The base lines up a factory fibre stub with a field fibre inside a sprung plug core. Positions in mm, rearward from its front face, which rests on the frame's shoulder.

- Ferrule: 2.499 diameter, rear face at 2.7; its 0.125 glass stub ends at 5.7. Its tip is polished at a slant of 8 degrees after pressing in, and the slant must stay in line with the connector's key.
- Field fibre: bare 0.125 glass back to 15.7, then 0.25 coating. It arrives bowed to the side where the blades enter, up to 1.0 off axis. Gel fills the joint.
- Frame bore: 3.8 x 4.1 at the front, growing 0.5 degrees a side. A keyway 1.6 wide, on the side away from the lids, reaches 2.65 off axis, from 18.7 back.
- Two lids, parted at 15.1, close 0.04 above the axis. They rock 7 degrees on an edge 0.6 beside it, with lips 0.35 deep behind that edge. Opposite, 0.8 thick blades enter.
- Clamp: wraps a section 2.9 high between 3.3 and 18.9.
- Coil spring, 2.8 inside: pushes at 20.1 with up to 10.3 N. The core's rear end stops at 24.7 after 0.7 of travel.

Up to 85 C; 2,000,000 yearly.

Groove and ferrule seat must share one axis and stay there warm and under load, so I mould both in one piece of PPSU, parted through the fibre's axis.

A right-angled groove holds the glass on the axis, steps out for the coating and flares at both ends. The seat is 2.464 mm, 0.035 mm tight on the ferrule. That is 1.4% strain, or about 33 MPa. A cone behind it leads the stub in. A small well under the stub keeps a store of gel.

The front flange's flats leave 0.03 mm a side in the frame, so the core turns only about 1 degree. A tang 1.2 mm wide on the rear flange fits the keyway, so the core goes home one way only. A rebate beside the rocking edge takes the lids' lips.

The 2.6 mm tail centres the spring and ends 0.7 mm short of its stop. Its slotted mouth, 1.85 x 1.4 mm, lets the fibre's bow run on into it and narrows to a 0.4 mm hole.

The part in FreeCAD (millimetres):

```python
"""Splice base.

The origin is on the fibre's axis, 11.1 behind the front face. Z runs forward, Y toward the lids and X toward the blades.
REFERENCE_Z, SPLICE_Z, FERRULE_Z and SHOULDER_Z are heights in the whole connector, standing on its rear end.
"""

import math

import FreeCAD as App
import Part
from FreeCAD import Vector

DRAFT = 0.5
PLAY = 0.1
KEY_PLAY = 0.03  # a side, at the front flange's flats, which hold the ferrule's slanted tip in line with the connector's key
SLOPE = math.tan(math.radians(DRAFT))
FERRULE_D = 2.499
FERRULE_L = 10.5
TIP_AHEAD = 7.3
GLASS_D = 0.125
COATING_D = 0.25
REFERENCE_Z = 47.0
SPLICE_Z, SEAT_DEPTH = 35.4, 2.7
FERRULE_Z = REFERENCE_Z + TIP_AHEAD - FERRULE_L
SHOULDER_Z = FERRULE_Z + SEAT_DEPTH
SPLICE_L, SPLICE_HALF, SPLICE_R, SPLICE_X = 15.6, 1.45, 0.8, 1.85
BORE_X, BORE_Y, FLANGE_R, REAR_FLANGE_L, TANG_W, TANG_Y = 3.8, 4.1, 0.2, 1.2, 1.2, 2.55
TAIL_D = 2.6
TAIL_L = 3.9
FIBRE_HOLE = 0.4
MOUTH, TAIL_SLOT = (-0.75, 1.1, 1.4), (-0.4, 1.0, 0.7)  # from x, to x, and width: the fibre's bow runs on into the tail
SEAT_D, SEAT_CONE = FERRULE_D - 0.035, 1.4  # a press fit, which centres the stub on the groove
FACE_Y = 0.04
LEAD_IN = 0.6
STUB_L, CLEAVE = 3.0, 10.0  # bare glass behind the ferrule, and on the cable's fibre
WELL_W = 0.5
WELL_Y = -0.3
WELL_Z = (0.6, 1.0)
JOINT_Z = FERRULE_Z - STUB_L - SPLICE_Z
SPLIT_Z = JOINT_Z - CLEAVE + LEAD_IN  # where the coating's groove and lid end, and those for the glass begin
HEEL_X, LIP_H = -0.6, 0.35
SLIT_W, SLIT_X, SLIT_LEAD = 0.8, 0.45, 0.1  # as wedged open
TAIL_END = -SPLICE_L / 2 - REAR_FLANGE_L - TAIL_L


def rounded_rect(length, width, radius, centre):
    """A wire along X and Y with rounded corners."""
    x, y = length / 2 - radius, width / 2 - radius
    arcs = [
        Part.makeCircle(radius, centre + Vector(sx * x, sy * y, 0), Vector(0, 0, 1), angle, angle + 90)
        for sx, sy, angle in ((1, 1, 0), (-1, 1, 90), (-1, -1, 180), (1, -1, 270))
    ]
    edges = []
    for arc, following in zip(arcs, arcs[1:] + arcs[:1]):
        edges += [arc, Part.makeLine(arc.Vertexes[-1].Point, following.Vertexes[0].Point)]
    return Part.Wire(edges)


def base_bores():  # the tail's funnel, and the ferrule's seat with a cone that leads the stub in
    end, floor, mouth = SPLICE_L / 2, FERRULE_Z - SPLICE_Z, SHOULDER_Z - SPLICE_Z
    r, hole = SEAT_D / 2, FIBRE_HOLE / 2
    sections = []
    for z, (x0, x1, width) in ((TAIL_END, MOUTH), (TAIL_END + LEAD_IN, TAIL_SLOT), (-end, (-hole, hole, FIBRE_HOLE))):
        sections.append(rounded_rect(x1 - x0, width, 0.45 * width, Vector((x0 + x1) / 2, 0, z)))
    tail = Part.makeLoft(sections, True, True)
    profile = Part.makePolygon([Vector(x, 0, z) for x, z in (
        (0, end), (hole, end), (hole, end + PLAY), (SEAT_CONE / 2, floor),
        (r, floor), (r, mouth - 2 * PLAY), (r + PLAY, mouth), (0, mouth), (0, end),
    )])
    seat = Part.Face(profile).revolve(Vector(0, 0, 0), Vector(0, 0, 1), 360)
    return tail, seat


def vee(fibre, top, z):
    """The section of a right-angled groove that holds this fibre on the axis."""
    apex = fibre / math.sqrt(2)
    bottom = Vector(0, -apex, z)
    return Part.makePolygon([bottom, Vector(apex + top, top, z), Vector(-apex - top, top, z), bottom])


end = SPLICE_L / 2
low, rebate = -SLIT_W / 2, -LIP_H - PLAY  # the slit for the wedges, and the rebate for the lids' lips

# rounded for the clamp's bends
profile = Part.makePolygon([Vector(x, y, -end) for x, y in (
    (-SPLICE_HALF, -SPLICE_HALF),
    (SPLICE_X, -SPLICE_HALF),
    (SPLICE_X, low - SLIT_LEAD),
    (SPLICE_X - SLIT_LEAD, low),
    (SLIT_X, low),
    (SLIT_X, FACE_Y),
    (HEEL_X, FACE_Y),
    (HEEL_X, rebate),
    (-SPLICE_HALF, rebate),
    (-SPLICE_HALF, -SPLICE_HALF),
)])
base = Part.Face(profile).extrude(Vector(0, 0, SPLICE_L))
corner = Vector(-SPLICE_HALF, -SPLICE_HALF, 0)
base = base.makeFillet(SPLICE_R, [e for e in base.Edges if e.CenterOfMass.distanceToPoint(corner) < 1e-5])

# the groove holds coating, then glass, and flares at both ends
stations = (
    (-end, FIBRE_HOLE), (LEAD_IN - end, COATING_D), (SPLIT_Z, COATING_D),
    (SPLIT_Z + LEAD_IN, GLASS_D), (end - LEAD_IN, GLASS_D), (end, FIBRE_HOLE),
)
groove = Part.makeLoft([vee(fibre, PLAY, z) for z, fibre in stations], True, True)
base = base.cut(groove)

# a well under the stub keeps a store of gel
well = Part.makeBox(
    WELL_W, FACE_Y - WELL_Y, WELL_Z[1] - WELL_Z[0], Vector(-WELL_W / 2, WELL_Y, JOINT_Z + WELL_Z[0])
)
base = base.cut(well)

# the front flange's flats key the core in the frame
front_flange = Part.Face(
    rounded_rect(BORE_X - 2 * KEY_PLAY, BORE_Y - 2 * PLAY, FLANGE_R, Vector(0, 0, end))
).extrude(Vector(0, 0, SHOULDER_Z - SPLICE_Z - end))

# a tang on the rear flange lets the core go home one way only
wider = 2 * ((SHOULDER_Z - SPLICE_Z + end) * SLOPE - PLAY)
rear_flange = Part.Face(
    rounded_rect(BORE_X + wider, BORE_Y + wider, 2 * FLANGE_R, Vector(0, 0, -end - REAR_FLANGE_L))
).extrude(Vector(0, 0, REAR_FLANGE_L))
tang = Part.makeBox(TANG_W, TANG_Y, REAR_FLANGE_L, Vector(-TANG_W / 2, -TANG_Y, -end - REAR_FLANGE_L))

tail_tube = Part.makeCylinder(TAIL_D / 2, TAIL_L, Vector(0, 0, TAIL_END))

base = base.fuse(front_flange).fuse(rear_flange.fuse(tang)).fuse(tail_tube).removeSplitter()
for bore in base_bores():
    base = base.cut(bore)

result = base.removeSplitter()
Part.show(result)
```
